In a power terminal of aluminium, this screw presses a stranded tap cable, 13.4 to 4.7 mm bare, on to the floor of a 14.7 mm bore. Its 9/16-18 UNF hole meets the bore at right angles, with the bore's axis 13.1 mm below the hole's mouth in the tighter of two positions, and a 14.5 mm relief under the thread lets the screw down to 1.5 mm above the bore's floor; insulating walls end 10.9 mm above the mouth, and the screw may not pass them with any cable clamped. Installers turn it with a 5/16 in hex key to 31.1 N m, for a force of up to 14.5 kN, and 40,000 are needed a year.

The thickest cable leaves little thread: its top lies only 7 mm below the mouth of the hole. So the flat point has a chamfer of just 1.2 mm, which keeps 4.0 threads engaged. A longer taper would waste thread, and the relief makes it needless.

At 15.9 mm long, the screw stays 2 mm under the walls on that cable. The next common length, 19 mm, would pass them by about 1 mm.

The socket, 8 mm across flats and 11 mm deep, leaves 1.7 mm between its corners and the thread root. Taken as a plain ring, 12.56 mm outside and 9.24 mm inside, that section sees 113 MPa of shear at 31.1 N m and 255 MPa of compression at 14.5 kN. Together they make about 320 MPa, still below yield for aged 2618 aluminium.

The screw is turned from bar, broached and tin plated, and expands with the terminal around it.

The part in build123d (millimetres):

```python
"""Tap screw."""

from math import radians, tan
from types import SimpleNamespace as Sizes
from build123d import *

TAP_SCREW = Sizes(d=14.29, pitch=IN / 18, flats=8, mouth=10.5, hole_chamfer=0.2,
                  length=15.9, point=1.2, tip=11.7,  # the short point leaves four threads engaged on the thickest cable
                  socket=11)
SCREW_CHAMFER = 1
PILOT_OVER, CHIP_ROOM, DRILL_POINT = 0.1, 1, 140  # pilot hole of the socket
UP = (Align.CENTER, Align.CENTER, Align.MIN)
DOWN = (Align.CENTER, Align.CENTER, Align.MAX)


def lean(height, angle):
    return height * tan(radians(angle))


def drill_tip(d):
    return lean(d / 2, 90 - DRILL_POINT / 2)


def drilled(d, depth, entry=0):
    """A blind hole from z = 0 down, with its cone and the chamfer at its mouth."""
    with BuildPart() as hole:
        Cylinder(d / 2, depth, align=DOWN)
        with Locations((0, 0, -depth)):
            Cone(0, d / 2, drill_tip(d), align=DOWN)
        if entry:
            Cone(d / 2, d / 2 + entry, entry, align=DOWN)
    return hole.part


size = TAP_SCREW

pilot = size.flats + PILOT_OVER
with BuildPart() as screw:
    Cylinder(size.d / 2, size.length - size.point, align=DOWN)
    chamfer(screw.edges().sort_by(Axis.Z)[-1], SCREW_CHAMFER)
    with Locations((0, 0, -size.length)):
        Cone(size.tip / 2, size.d / 2, size.point, align=UP)
    add(drilled(pilot, size.socket + CHIP_ROOM, (size.mouth - pilot) / 2), mode=Mode.SUBTRACT)
    with BuildSketch():
        RegularPolygon(size.flats / 2, 6, major_radius=False)
    extrude(amount=-size.socket, mode=Mode.SUBTRACT)

result = screw.part
```
